Air at up to 17.2 bar drives this piston along a 63.5 mm anodised tube, at up to 500 mm/s without oil. From its rod-side face, the travel between the end stops leaves it 24.8 mm of length. It sits on a 17.96 mm rod stub between two 31.5 mm sleeves and seals there with an 18 × 1.5 mm O-ring. It carries a double-acting seal for a 55 mm groove, 3 mm wide and 4.75 mm high when free, and a split guide ring 6 mm wide, 1.5 mm thick and 63.15 mm across. The rod's other bearing lies beyond the rod-side face, and side load here is 200 N. The piston must start at 8 psi. At the stops it meets the covers outside 58.5 mm diameter with 5,450 N. Annual quantity: 5,000.

To keep the moving mass low, the piston is 6061-T6, hard anodised. Bore and ring grooves are turned in one chucking, so the seal runs true to the rod.

The body is 62.7 mm across, 0.4 mm a side inside the tube. The guide ring stands only 0.175 mm a side from the tube, so it touches first. Its groove, 60.15 mm across and 6.3 mm wide, starts 15 mm from the rod-side face; placing it towards the rear lengthens the span to the rod's other bearing.

The seal groove is 55 mm across and 3.15 mm wide. It leaves 4.25 mm for the 4.75 mm seal: a light 0.5 mm squeeze, chosen for the low starting pressure, which is to be tested. A 20.3 mm recess in the rod-side face, 2.15 mm deep, traps the O-ring against the sleeve.

The model, in build123d:

```python
"""Piston."""

from build123d import *

INCH = 25.4
BORE = 2.5 * INCH
STROKE = 14 * INCH
STROKE_PLUS = 0.5  # the stroke's tolerance is all plus, and the tie rods shorten the tube
TRAVEL = STROKE + STROKE_PLUS
BODY_L = 17.75 * INCH
FRONT_T = 1.3 * INCH
REAR_T = 1.06 * INCH
LEAD = 0.5  # lead-in chamfer
EDGE = 0.3  # broken edge
TUBE_L = BODY_L - FRONT_T - REAR_T
GROOVE_W, GROOVE_DEEP = 2.15, 1.15
SPIGOT_H = 5
PISTON_D = BORE - 0.8
PISTON_L = TUBE_L - TRAVEL - 2 * SPIGOT_H
PISTON_BORE = 18
PISTON_GROOVE_D, PISTON_GROOVE_W, PISTON_GROOVE_AT = 55, 3.15, 6.5
WEAR_D = BORE - 0.35
WEAR_T = 1.5
WEAR_W = 6
WEAR_AT = 15
WEAR_GROOVE_D, WEAR_GROOVE_W = WEAR_D - 2 * WEAR_T, WEAR_W + 0.3
UP = (Align.CENTER, Align.CENTER, Align.MIN)


def half_section(*corners):
    """A half section about Z, from (diameter, z) corners."""
    with BuildSketch(Plane.XZ) as sketch:
        with BuildLine():
            Polyline(*[(d / 2, z) for d, z in corners], close=True)
        make_face()
    return sketch.sketch


def band(inner, outer, z, width):
    """The half section of a plain ring or groove."""
    return half_section((inner, z), (outer, z), (outer, z + width), (inner, z + width))


def rim(part, d, z):
    """The round edge about Z of that diameter, at that height."""
    circles = part.edges().filter_by(GeomType.CIRCLE)
    return [e for e in circles if abs(2 * e.radius - d) < 1e-3 and (e.arc_center - Vector(0, 0, z)).length < 1e-3]


with BuildPart() as part:
    Cylinder(PISTON_D / 2, PISTON_L, align=UP)
    chamfer(part.edges().filter_by(GeomType.CIRCLE), LEAD)
    revolve(band(PISTON_GROOVE_D, BORE, PISTON_GROOVE_AT, PISTON_GROOVE_W), mode=Mode.SUBTRACT)
    revolve(band(WEAR_GROOVE_D, BORE, WEAR_AT, WEAR_GROOVE_W), mode=Mode.SUBTRACT)
    Hole(PISTON_BORE / 2)
    Hole(PISTON_BORE / 2 + GROOVE_DEEP, GROOVE_W)
    chamfer(rim(part, PISTON_BORE, PISTON_L) + rim(part, PISTON_BORE + 2 * GROOVE_DEEP, 0), EDGE)

result = part.part
```
